Five motor leads leave a die-cast housing through a window with hard edges. Something must line it, so that vibration does not cut their insulation.

- The window measures 15 x 9 mm at the outer face, with 2.5 mm corner radii, and narrows inward at 3 degrees a side.
- The wall is 5 mm thick at the middle of the window. Nothing may stand proud of either face.
- Three leads are 2 mm thick and two are 0.9 mm. They pass side by side, 9.7 mm wide in all.
- The winding beside it may reach 150 °C.
- It is fitted by hand from outside, before the leads are drawn through.
- 10,000 a year.

The window is a wedge, so the bush is one too: a tapered sleeve with the same 3 degrees, pushed in from outside until its wide end lies just below the outer face. It needs no lip, which would stand proud, and no adhesive.

I mould it in silicone, which stays soft at 150 °C and does not scuff the leads. The wide end is 15.2 x 9.2 mm, 0.1 mm a side over the window's mouth, and that squeeze holds it. It first grips while still 1.9 mm proud (0.1 / tan 3°), and must be pressed 2.1 mm further from there. It is 4.7 mm high, so it can sit 0.15 mm below the outer face and still end short of the inner one.

The wall is 0.9 mm as moulded. That leaves an opening of 13.4 x 7.4 mm at the wide end and about 12.9 x 6.9 mm at the narrow end, so the 9.7 mm row of leads passes freely. The taper also lets the part leave its mould without slides.

CAD program (CadQuery, mm):

```python
"""Window bush. Lines the window that the five leads pass; z = 0 on its wide end."""

import cadquery as cq

LEAD_WINDOW = (15, 9)
WINDOW_BUSH = (0.8, 4.7)


def rounded(w, h, radius):
    return cq.Sketch().rect(w, h).vertices().fillet(radius)


def drafted(face, height, draft):
    """A boss, or the steel that forms a pocket: it narrows from z = 0 up."""
    return cq.Workplane("XY").placeSketch(face).extrude(height, taper=draft)


(w, l), (wall, height) = LEAD_WINDOW, WINDOW_BUSH
bush = drafted(rounded(w + 0.2, l + 0.2, 2.6), height, 3)
bush = bush.cut(drafted(rounded(w - 2 * wall, l - 2 * wall, 2.5 - wall), height, 3))

result = bush
```
